- The driving gear of a 9:1 planetary stage with a fixed ring of 96 teeth.
- Teeth: straight, module 0.6, pressure angle 20 degrees.
- Three planets of 42 teeth, shifted by -0.4, at 16.2 mm centre distance.
- Datum: the end face of the input shaft. The planets' teeth run from 3.35 to 15.35 in front of it; the turning carrier's face is at 16.
- The input shaft has a 6 mm hole, 12 mm long, on its axis; it opens into the bore for the motor shaft.
- Torque 1.26 N m peak, reversing; 3,000 rpm; greased for life.
- Tooth flanks can't be honed after hardening.
- 20,000 a year.

A ratio of 9 with a 96-tooth ring fixes the sun at 96 / 8 = 12 teeth. So few teeth are undercut by the hob unless they are shifted by about +0.3. The planets' -0.4 at the standard centre distance calls for +0.4, which clears that limit and thickens the roots.

Each mesh carries 1.26 / (3 x 0.0036) = 117 N, or roughly 630 MPa of contact stress. That asks for a hard surface: 16MnCr5, hobbed and case-hardened. The flanks stay as hobbed; the shank is ground.

The shank is 6.025 mm for a press fit and 11 mm long, so it ends 1 mm short of the motor shaft's bore. It is thinner than the 6.18 mm tooth root, so the hob runs out freely, and the tooth ends form the shoulder that stops on the shaft. Torsion in it is about 29 MPa.

The toothed part is 15.5 mm long, 0.5 mm short of the carrier. Its free end is chamfered to find its way between the planets.

The part in build123d (millimetres):

```python
"""Sun pinion. z = 0 is the shoulder that stops on the input shaft."""

import math
from build123d import *

SMALL_PRESS = 0.025
LEAD = 0.5  # lead-in chamfers
MODULE = 0.6
PRESSURE_ANGLE = 20
SHIFT = 0.4
SUN_TEETH = 12
SUN_SHANK_D, SUN_SHANK_L, SUN_W = 6, 11, 15.5


def polar(radius, angle):
    return radius * math.cos(math.radians(angle)), radius * math.sin(math.radians(angle))


def chamfered(profile):
    """A turned profile (diameter, z, chamfer) as points (diameter, z); its two ends lie on faces."""
    points = []
    for k, (d, z, *chamfer) in enumerate(profile):
        if not chamfer:
            points.append((d, z))
            continue
        for d2, z2, *_ in (profile[k - 1], profile[(k + 1) % len(profile)]):
            share = chamfer[0] / math.hypot((d2 - d) / 2, z2 - z)
            points.append((d + (d2 - d) * share, z + (z2 - z) * share))
    return points


def half_section(profile):
    """The face that a closed turned profile encloses, ready to revolve about z."""
    return Face(Wire.make_polygon([(d / 2, 0, z) for d, z in chamfered(profile)]))


def gear_outline(teeth, shift, thinning=0.0, addendum=1.0, dedendum=1.25):
    """Involute teeth, the first one on +x."""
    pitch, alpha = MODULE * teeth / 2, math.radians(PRESSURE_ANGLE)
    base, tip, root = pitch * math.cos(alpha), pitch + MODULE * (addendum + shift), pitch - MODULE * (dedendum - shift)
    width = MODULE * (math.pi / 2 + 2 * shift * math.tan(alpha)) - thinning
    rolls = [math.sqrt(max((r / base) ** 2 - 1, 0)) for r in (root, tip)]
    rolls = [rolls[0] + (rolls[1] - rolls[0]) * k / 4 for k in range(5)]
    flank = [(base * math.hypot(1, t), math.degrees(width / 2 / pitch + math.tan(alpha) - alpha - t + math.atan(t))) for t in rolls]
    foot, step, edges = flank[0][1], 360 / teeth, []
    for k in range(teeth):
        rising, falling = ([Vector(polar(r, k * step + side * a)) for r, a in flank] for side in (-1, 1))
        edges += [Edge.make_spline(rising), Edge.make_three_point_arc(rising[-1], polar(tip, k * step), falling[-1]),
                  Edge.make_spline(falling[::-1])]
        edges.append(Edge.make_three_point_arc(*(polar(root, k * step + a) for a in (foot, step / 2, step - foot))))
        if root < base:
            edges += [Edge.make_line(polar(root, k * step - foot), rising[0]), Edge.make_line(falling[0], polar(root, k * step + foot))]
    return Face(Wire(edges))


def tip_diameter(teeth, shift):
    return MODULE * (teeth + 2 + 2 * shift)


shank = SUN_SHANK_D + SMALL_PRESS
with BuildPart() as sun:
    extrude(gear_outline(SUN_TEETH, SHIFT), SUN_W)
    revolve(half_section([(0, 0), (tip_diameter(SUN_TEETH, SHIFT) + 0.2, 0), (tip_diameter(SUN_TEETH, SHIFT) + 0.2, SUN_W, LEAD + 0.1),
                          (0, SUN_W)]), Axis.Z, mode=Mode.INTERSECT)
    revolve(half_section([(0, -SUN_SHANK_L), (shank, -SUN_SHANK_L, LEAD), (shank, 0), (0, 0)]), Axis.Z)

result = sun.part
```
